In a motorized capacitor this part turns a stepper's rotation into the 21 mm stroke of a bronze nut, and 3,000 are needed a year. From the upper face of its 608 bearing (8 mm bore, 7 mm wide, inner ring 12.5 mm outside), a drive hub with a 5 mm bore, 9 mm long, starts 1.5 mm above and drives on a flat 2 mm from the axis; below, it passes a 15 mm housing bore, and the M6 × 1 nut, 16 mm long, travels with its upper face between 11.5 and 32.5 mm down, above a 9 mm blind bore whose floor rises to 45.5 mm. The nut pulls down with up to 120 N and must hold unpowered, a 0.3 N·m stall at either end stop gives 640 N up or down, and it must last 100,000 sweeps out and back, greased, at about 110 °C.

Stroke, thrust both ways and a long greased life set this screw. It is turned in one piece from 303 stainless, which cuts cleanly, runs well against bronze and is passivated.

An 11 mm collar rests on the bearing's inner ring only and takes the steady downward pull. A circlip groove under the bearing takes upward thrust. The 8 mm journal between is the bearing seat.

The M6 × 1 thread ends 43.5 mm below the bearing's upper face. That keeps 11 mm in the nut at its lowest and leaves 2 mm to the blind bore's floor when the nut is highest. Its 3.4° lead angle is below the 6.6° friction angle of a greased thread, so a steady load cannot turn it.

The thread relief, 4.6 mm in diameter, is the weakest section. A stall puts 640 / 16.6 = 39 MPa of direct stress there, well within 303.

The 4.98 mm drive end has a 7.5 mm flat.

CAD program (CadQuery, mm):

```python
"""Lead screw."""

import cadquery as cq

EDGE = 0.3
STROKE = 21
RELIEF_W, RELIEF_DEPTH = 2, 0.7
SCREW_M = 6
ENGAGED = 11
BEARING_BORE = 8
BEARING_W = 7
JOURNAL_L, COLLAR_D, COLLAR_H, DRIVE_D, DRIVE_L, FLAT_DEPTH, FLAT_L = 9, 11, 1.5, 5, 9.5, 0.5, 7.5
SHAFT_GROOVE_D = 7.6
SHAFT_GROOVE_W = 0.9
LEDGE_T = 4.5
SCREW_L = BEARING_W + LEDGE_T + STROKE + ENGAGED
DRIVE_PLAY = 0.02

# journal, relief and screw, downwards
screw = (
    cq.Workplane("XY")
    .circle(BEARING_BORE / 2)
    .extrude(-JOURNAL_L)
    .faces("<Z")
    .edges()
    .chamfer(EDGE)
    .faces("<Z")
    .workplane()
    .circle(SCREW_M / 2 - RELIEF_DEPTH)
    .extrude(RELIEF_W)
    .faces("<Z")
    .workplane()
    .circle(SCREW_M / 2)
    .extrude(SCREW_L - JOURNAL_L - RELIEF_W)
    .faces("<Z")
    .edges()
    .chamfer(RELIEF_DEPTH)
)

# collar and drive end, upwards
screw = (
    screw.faces(">Z")
    .workplane()
    .circle(COLLAR_D / 2)
    .extrude(COLLAR_H)
    .faces(">Z")
    .workplane()
    .circle((DRIVE_D - DRIVE_PLAY) / 2)
    .extrude(DRIVE_L - COLLAR_H)
    .faces(">Z")
    .edges()
    .chamfer(EDGE)
)

groove = (
    cq.Workplane("XY", origin=(0, 0, -BEARING_W - SHAFT_GROOVE_W))
    .circle(COLLAR_D / 2)
    .circle(SHAFT_GROOVE_D / 2)
    .extrude(SHAFT_GROOVE_W)
)
flat = cq.Workplane("XY", origin=(DRIVE_D - FLAT_DEPTH, 0, DRIVE_L - FLAT_L)).box(
    DRIVE_D, DRIVE_D, FLAT_L, centered=(True, True, False)
)

result = screw.cut(groove).cut(flat)
```
